Behind a shredder's chamber, the left rear wall carries screws and cables that must be kept free of chips, yet be reached by one person, who may lift 15 kg. Distances are from mid-machine and from the rotor's axis. The wall's face is 700 out; a rim round it, 10 thick, ends 788 out, with corners at 211/-235, 1,100/-175, 1,400/-175, 1,545/-108, 1,505/16 and 1,020/390 (behind/above). Seven posts tapped M8 end there too, at 232/50, 232/-85, 290/-195, 490/145, 790/250, 1,090/290 and 1,420/-120. In front the machine's side piece stands 190 behind; a flange fills the room from there to 210, but only up to 85 above, and ends 788 out. The hopper's jack stands outside this wall, 340 to 470 behind, with its tube 795 out at the nearest. A tilting hopper closes over the top along a line that rises at 19.5° from 115 behind and 115 above; its skirt comes down to 32 below that line, with its inner face 793 out. A sensor with a face 26 × 56, centred 725 out and 600 behind, looks up at the hopper from 7 below the line. The yearly number is 40.

The opening has a side and a top, and one folded section closes both. It is 2 mm S235, laser-cut, folded twice, welded to an end plate and powder coated. With 0.65 m² at 15.7 kg/m² it weighs 10.2 kg, in two pieces of 2.3 and 7.9 kg, each of which one person can lift.

In one piece it can't be drawn off: it must come out 87 to bring its top flange past the rim, and the jack, which has to hold the hopper up meanwhile, leaves it 5. So it is parted upright 490 behind, 20 clear of the jack. With the hopper raised, the rear piece draws straight off, and the front one then slides 300 back along the hopper's line, past the jack. The joint is 1 wide, like the gap along the wall. The laser leaves three bridges across it, each 4 high, so that the cover is folded, welded and coated as one piece and its two halves match. Before the cover is fitted, the bridges must be sawn through with a hacksaw blade, which the joint guides, and the cuts touched up with paint; with the bridges left in, it can't come off past the jack.

The flat side rests on the rim's edge, which puts its outer face 790 out. Toward the top the sheet leans inward, 40 across and 36 up, so that the hopper's skirt clears it by 8 and not 3.

The top flange lies 4 below the hopper's line and ends 1 from the wall. It stops 1,020 behind the axis, over the rim's upper end, while the side carries on to the rim's rear end. A window of 28 × 58 in the flange, 1 larger all round than the sensor's face, lets it look out.

Seven 9 mm holes take M8 screws into posts on the wall, which also support the sheet away from the rim. The joint runs through the hole at 490/145, so half of it lies in each piece, and a large M8 washer, 24 across, holds both down on the post.

Three edges are set to keep chips out. A front edge at 210 behind leaves a gap of 20 over the front flange's end at 85 above, so the sheet starts at 191, 1 from the side piece. A lower edge that cuts the rim's corner at 1,400/-175 short leaves a slit up to 15 wide, so it follows the rim's corners. A top flange that stops at 1,000 leaves 38 to the rim's upper end, so it runs back to 1,020, where the end plate, 2 thick, reaches down over the whole width to 1 above the rim's end.

CAD program (CadQuery, mm):

```python
"""Left side cover."""

import math
import cadquery as cq


def sin(angle):
    return math.sin(math.radians(angle))


def cos(angle):
    return math.cos(math.radians(angle))


def tan(angle):
    return math.tan(math.radians(angle))


SIDE_X, SIDE_T, SIDE_Y = 700, 90, 190  # the wall's outer face; thickness and half length of the machine's side piece in front of it
OUTER_X = SIDE_X + SIDE_T
AXIS_Z = 1030
VALLEY = (115, 115)
SLOPE = 19.5
CLEAR = {4: 4.5, 5: 5.5, 6: 6.6, 8: 9, 10: 11, 12: 13.5, 16: 17.5, 20: 22, 24: 26}
BEND = 1.5  # inner bend radius, in thicknesses


def parting(y, above=0):
    """The point at y that lies so far above the hopper's line, measured square to it."""
    return y, VALLEY[1] + (y - VALLEY[0]) * tan(SLOPE) + above / cos(SLOPE)


def station(y, above=0):
    """Where that point lies along the normal of PARTING."""
    return -(y - VALLEY[0] + above * sin(SLOPE)) / cos(SLOPE)


PARTING = cq.Plane(origin=(0, *VALLEY), xDir=(1, 0, 0), normal=(0, -cos(SLOPE), -sin(SLOPE)))
LEG_Z = 835
LEG_PAD_T = 20
RIM_OUT = OUTER_X - 2
WALL_FLANGE_T = 20
RIM_Z = LEG_Z + LEG_PAD_T - AXIS_Z
WALL_RIM = [(SIDE_Y + WALL_FLANGE_T + 1, -235), (1100, RIM_Z), (1400, RIM_Z), (1545, -108), (1505, 16), (1020, 390)]
COVER_POSTS = [(232, 50), (232, -85), (290, -195), (1420, -120), (1090, 290), (790, 250), (490, 145)]
SENSOR_SIZE = (26, 56, 22)
SENSOR_X = -725
SENSOR_Y = 600


def side(points, t, x=0):
    """A plate with its outline in (y, z), from the plane at x."""
    return cq.Workplane("YZ", origin=(x, 0, 0)).polyline(points).close().extrude(t)


def fold(plane, points, t, ends):
    """Folded sheet. Its face follows the points on the plane, with the metal to the left.
    ends: (from, to) along the plane's normal for each point."""
    corners, normal = [plane.toWorldCoords(point) for point in points], plane.zDir
    ways = [(b - a).normalized() for a, b in zip(corners, corners[1:])]
    turns = [0, *(math.degrees(math.atan2(a.cross(b).dot(normal), a.dot(b))) for a, b in zip(ways, ways[1:])), 0]
    radii = [math.copysign((BEND + (turn > 0)) * t, turn) for turn in turns]
    setbacks = [radius * tan(turn / 2) for radius, turn in zip(radii, turns)]
    flats = []
    for k, way in enumerate(ways):
        length = (corners[k + 1] - corners[k]).Length
        flats.append([
            (corners[k] + way * s, *(a + (b - a) * s / length for a, b in zip(ends[k], ends[k + 1])))
            for s in (setbacks[k], length - setbacks[k + 1])
        ])

    def face(*vertices):
        return cq.Face.makeFromWires(cq.Wire.makePolygon(vertices, close=True))

    pieces = []
    for k, ((a, a0, a1), (b, b0, b1)) in enumerate(flats):
        left = normal.cross(ways[k])
        flat = face(a + normal * a0, b + normal * b0, b + normal * b1, a + normal * a1)
        pieces.append(cq.Solid.extrudeLinear(flat, left * t))
        turn = turns[k + 1]
        if turn:
            low = b + normal * max(b0, flats[k + 1][0][1])
            high = b + normal * min(b1, flats[k + 1][0][2])
            centre = b + left * radii[k + 1]
            section = face(low, high, high + left * t, low + left * t)
            pieces.append(cq.Solid.revolve(section, abs(turn), centre, centre + normal * turn))

    sheet = cq.Workplane(obj=pieces[0])
    for piece in pieces[1:]:
        sheet = sheet.union(cq.Workplane(obj=piece))
    return sheet


def make_side_cover():
    t, nose, heights = OUTER_X - RIM_OUT, SIDE_Y + 1, (-700, -40, -4, -4)
    tail, rim_end = WALL_RIM[-1]  # the folded top is cut off upright over the rim's upper end
    ends = [(station(1600, -700), station(nose, -700))] + [(station(tail + 20, h), station(nose, h)) for h in heights[1:]]
    sheet = fold(PARTING, list(zip((OUTER_X, OUTER_X, 750, SIDE_X + 1), heights)), t, ends)
    skin = side([(nose, -300), (1600, -300), parting(1600, -44), parting(nose, -44)], t, x=RIM_OUT)
    rim = side(
        [(nose - 5, WALL_RIM[0][1]), *WALL_RIM, (tail, 500), (nose - 5, 500)],
        SIDE_T,
        x=SIDE_X,
    )
    screws = (
        cq.Workplane("YZ", origin=(RIM_OUT, 0, 0))
        .pushPoints(COVER_POSTS)
        .circle(CLEAR[8] / 2)
        .extrude(t)
    )
    corners = [(OUTER_X - 1, -41), (749, -5), (SIDE_X + 1, -5)]  # within the folded sheet's thickness
    end_plate = (  # welded in, closes the folded top down to the rim's end
        cq.Workplane("XZ", origin=(0, tail, 0))
        .polyline([(SIDE_X + 1, rim_end + 1), (OUTER_X - 1, rim_end + 1), *[(x, parting(tail, h)[1]) for x, h in corners]])
        .close()
        .extrude(t)
    )
    return sheet.union(skin).intersect(rim).union(end_plate).cut(screws)


sensor_window = (
    cq.Workplane(cq.Plane(origin=(SENSOR_X, *parting(SENSOR_Y)), xDir=(1, 0, 0), normal=(0, -sin(SLOPE), cos(SLOPE))))
    .workplane(offset=-29)
    .placeSketch(cq.Sketch().rect(SENSOR_SIZE[0] + 2, SENSOR_SIZE[1] + 2).vertices().fillet(5))
    .extrude(2 * SENSOR_SIZE[2])
)

joint_y = COVER_POSTS[-1][0]  # through the post behind the jack, whose screw and washer hold both pieces
joint = side(
    [(joint_y - 0.5, -300), (joint_y + 0.5, -300), (joint_y + 0.5, 500), (joint_y - 0.5, 500)],
    SIDE_T + 2,
    x=-OUTER_X - 1,
)

bridges = (  # hold the two pieces together until they are coated; sawn through before the cover is fitted
    cq.Workplane("YZ", origin=(-OUTER_X - 1, 0, 0))
    .pushPoints([(joint_y, z) for z in (-150, 20, 224)])  # two on the flat side, one on the part that leans inward
    .rect(4, 4)
    .extrude(SIDE_T + 2)
)

result = make_side_cover().mirror("YZ").cut(sensor_window).cut(joint.cut(bridges))
```
